The electronics of an indoor robot sit in a sealed box, cooled by filtered air. Its front needs closing. Datum: centre of the box's front; x across, y up, in mm.
- Box rim: 448 × 498 outside, with a foam gasket 3 thick, to be squeezed to 2. M4 threads at (±215, ±140) and (0, ±240).
- Fan: 80 mm square, centre (154, -60). Outlet filter: centre (-135, 150). Both have a 76 mm bore and four M4 screws on a 71.5 mm square.
- Air comes up a channel, 82 wide inside with 13 mm flanges and 1 mm sheet, from y = -370 to the fan. The channel has no back of its own.
- 20 m³/h must pass. The box gives off 65 W.
- Service staff take it off with fan and channel attached.
- Make 500 a year.

The lid has to seal the box and carry fan and filter, and can also be the missing back of the air channel. A flat sheet can do all three, cut by laser in one go. I use 2 mm aluminium 5052: it is light to lift off with the fan on it, and the channel's flanges can be spot-welded to it.

The main field matches the rim, 448 × 498 mm, with 13 mm corners. From it a tongue 110 mm wide runs down to y = -370, which is 121 mm past the rim. Its width is the channel's 82 mm plus two walls and two flanges.

Fan and filter each get a full 76 mm opening, so the sheet doesn't throttle the air. They lie about 360 mm apart across the box, and the air sweeps the space between. Their eight screw holes are 5.4 mm and take pressed-in M4 nuts. Sixteen 5 mm holes take the screws that hold the lid on the box; six of them match the threads it has.

Those six alone wouldn't seal the lid reliably: its corners would lie about 90 mm outside the line between their nearest screws. Foam 20 mm wide that presses with 20 kPa would bend the sheet up there by about 1.3 mm, so less than half of the 1 mm squeeze would be left, and a rim 0.5 mm out of flat could leak. So the lid has ten more holes, at (±215, 0), (±215, ±215) and (±90, ±240). With them the corners lie about 30 mm outside, a third as far, and bend by about 1.3 / 3³ = 0.05 mm. The widest gap between screws is 140 mm. There the 20 mm strip over the foam, reckoned as a beam clamped at both screws and without help from the sheet beside it, bends by 0.4 × 140⁴ / (384 × 70,000 × 13.3) = 0.43 mm. That leaves 0.57 mm of squeeze, enough for a rim 0.5 mm out of flat.

I ask the box's designer for M4 threads at these ten places, and for a spacer 2 mm thick and 8 mm across in the gasket at each of the sixteen screws, to set the squeeze. The price is that service staff undo sixteen screws, not six.

CAD program (build123d, mm):

```python
"""Box lid. Its tongue is the back of the air duct."""

import math
from build123d import *

SIDES = (-1, 1)
Z = Vector(0, 0, 1)


def rounded(corners, inset=0):
    """A face through corners (u, v) or (u, v, radius), its outline moved inward by inset."""
    points = [Vector(c[0], c[1]) for c in corners]
    hand = math.copysign(1, sum(a.cross(b).Z for a, b in zip(points, points[1:] + points[:1])))
    turns = []
    for k, point in enumerate(points):
        before, after = (point - points[k - 1]).normalized(), (points[(k + 1) % len(points)] - point).normalized()
        angle = math.atan2(before.cross(after).Z, before.dot(after))
        point += Z.cross(before + after).normalized() * (hand * inset / math.cos(angle / 2))
        radius = corners[k][2] - math.copysign(1, angle * hand) * inset if len(corners[k]) > 2 and corners[k][2] else 0
        if radius > 0:
            leg = radius * math.tan(abs(angle) / 2)
            turns.append([point - before * leg, point + (after - before).normalized() * (radius / math.cos(angle / 2) - radius), point + after * leg])
        else:
            turns.append([point])
    edges = []
    for turn, following in zip(turns, turns[1:] + turns[:1]):
        if len(turn) == 3:
            edges.append(Edge.make_three_point_arc(*turn))
        if (following[0] - turn[-1]).length > 1e-6:
            edges.append(Edge.make_line(turn[-1], following[0]))
    return Face(Wire(edges))


def oblong(u0, u1, v0, v1, radius=0):
    return [(u0, v0, radius), (u1, v0, radius), (u1, v1, radius), (u0, v1, radius)]


def level(z):
    return Plane.XY.offset(z)


def pair(span):
    return [Pos(side * span / 2, 0) for side in SIDES]


def grid(span_x, span_y):
    return [Pos(u * span_x / 2, v * span_y / 2) for u in SIDES for v in SIDES]


def each(places, pattern):
    return [place * step for place in places for step in pattern]


def holes(places, diameter, depth=12):
    with Locations(*places):
        Cylinder(diameter / 2, 2 * depth, mode=Mode.SUBTRACT)


def slab(corners, z0, z1, mode=Mode.ADD):
    extrude(level(z0) * rounded(corners), z1 - z0, dir=Z, mode=mode)


BOX, BOX_THICK, BOX_LIP = (400, 450, 104), 2, 22
BOX_LID_HOLES = grid(BOX[0] + 30, 280) + each([Rot(0, 0, 90)], pair(BOX[1] + 30))
# Ten more hold the corners and the long sides down on the gasket; the box needs threads to match, and the gasket 2 mm spacers
BOX_LID_HOLES += pair(BOX[0] + 30) + grid(BOX[0] + 30, 430) + grid(180, BOX[1] + 30)
CLINCH_HOLE = {4: 5.4, 5: 6.4}
FAN_BORE = 76
FAN_HOLES = grid(71.5, 71.5)
FAN_AT = Pos(154, -60)
VENT_AT = Pos(-135, 150)
DUCT, DUCT_SHEET, DUCT_FLANGE, DUCT_MOUTH = (82, 36), 1, 13, -370  # inside width and depth; the mouth, on the lid's y
BOX_RIM = [size + 2 * (BOX_THICK + BOX_LIP) for size in BOX[:2]]

x, half = FAN_AT.position.X, DUCT[0] / 2 + DUCT_SHEET + DUCT_FLANGE
with BuildPart() as lid:
    with BuildSketch():
        RectangleRounded(*BOX_RIM, 13)
    extrude(amount=BOX_THICK)
    slab(oblong(x - half, x + half, DUCT_MOUTH, 0, 3), 0, BOX_THICK)
    holes(BOX_LID_HOLES, 5)
    holes([FAN_AT, VENT_AT], FAN_BORE)
    holes(each([FAN_AT, VENT_AT], FAN_HOLES), CLINCH_HOLE[4])

result = lid.part
```
